Protects a solenoid's winding from damp and holds its leads, in a boat. The leads get pulled during fitting.

Datum: coil axis, at the outer face of the bobbin's lower end.
- Bobbin: 26.2 mm across its ends, 22.9 mm long, ends 1 mm thick at the 14.2 mm barrel and 0.9 mm at the rim. The winding between them is 24.2 mm across.
- Two sleeved leads, 5.5 mm across together, leave radially at 15.5 mm height. Their soldered joints lie against the winding and must be covered.
- A steel can, 26.6 mm inside and 29 mm outside, slides down over the coil. It has a slot 8.6 mm wide, open at the lower rim and round at the top, with the round centred at the leads' height.
- The can's edge must not touch the leads.
- The coil gives off 20 W for up to 10 s.
- 10,000 a year.

Tape or a separate shell would leave the joints loose, so the jacket is moulded straight onto the wound bobbin. It uses glass-filled nylon, which stands the coil's heat.

It fills the space between the bobbin's ends flush to 26.2 mm. That makes 1 mm over the winding and 0.2 mm of clearance a side in the can.

A lug buries the joints and grips the leads. It is 8 mm wide, so it passes the can's slot with 0.3 mm a side, and leaves 1.25 mm of plastic beside the leads. It reaches 16.3 mm from the axis, 1.8 mm beyond the can, which keeps the steel edge off the insulation.

The lug has a round top at the leads' height and runs down to the bobbin's lower end. The can can therefore slide over it from above, and the lug then stops the coil from turning. The leads lie in the mould's parting face.

The model, in CadQuery:

```python
"""Coil jacket."""

from math import radians, tan
import cadquery as cq

DRAFT = 1
STEM_HEX_H = 4
STOP_TOP = 31
CAN_D = 29
CAN_H = 27.5
LEAD_Z = 22
LUG_W, LUG_REACH, LEAD_D = 8, 16.3, 5.5
WASHER_T = 2.5
BOBBIN_D = 26.2
BARREL_D = 14.2
CHEEK_T = 1
WINDING_D = 24.2
CUSHION_GAP = 1.6
BOBBIN_Z = STEM_HEX_H + WASHER_T
BOBBIN_L = STOP_TOP - CUSHION_GAP - BOBBIN_Z


def slope(height, angle=DRAFT):
    return height * tan(radians(angle))


def half_section(*points):
    """The section of a round piece, from (diameter, z) corners."""
    return cq.Workplane("XZ").polyline([(d / 2, z) for d, z in points]).close()


def make_winding(outer=WINDING_D):
    lean = slope((outer - BARREL_D) / 2)
    return half_section(
        (BARREL_D, CHEEK_T),
        (outer, CHEEK_T - lean),
        (outer, BOBBIN_L - CHEEK_T + lean),
        (BARREL_D, BOBBIN_L - CHEEK_T),
    ).revolve(360, (0, 0, 0), (0, 1, 0))


def make_lug(width):
    """A round-topped bar from the coil's axis out towards +Y, which runs down from the leads at z = 0."""
    return (
        cq.Workplane("XZ")
        .center(0, -CAN_H / 2)
        .slot2D(CAN_H + width, width, 90)
        .extrude(-CAN_D)
    )


# the room of the sleeved leads
leads = (
    cq.Workplane("XZ", origin=(0, 0, LEAD_Z - BOBBIN_Z))
    .circle(LEAD_D / 2)
    .extrude(-CAN_D)
)

result = (
    cq.Workplane("XY")
    .circle(BOBBIN_D / 2)
    .extrude(BOBBIN_L)
    .union(make_lug(LUG_W).translate((0, 0, LEAD_Z - BOBBIN_Z)))
    .intersect(make_winding(2 * LUG_REACH))
    .cut(cq.Workplane("XY").circle(WINDING_D / 2).extrude(BOBBIN_L))
    .cut(leads)
)
```
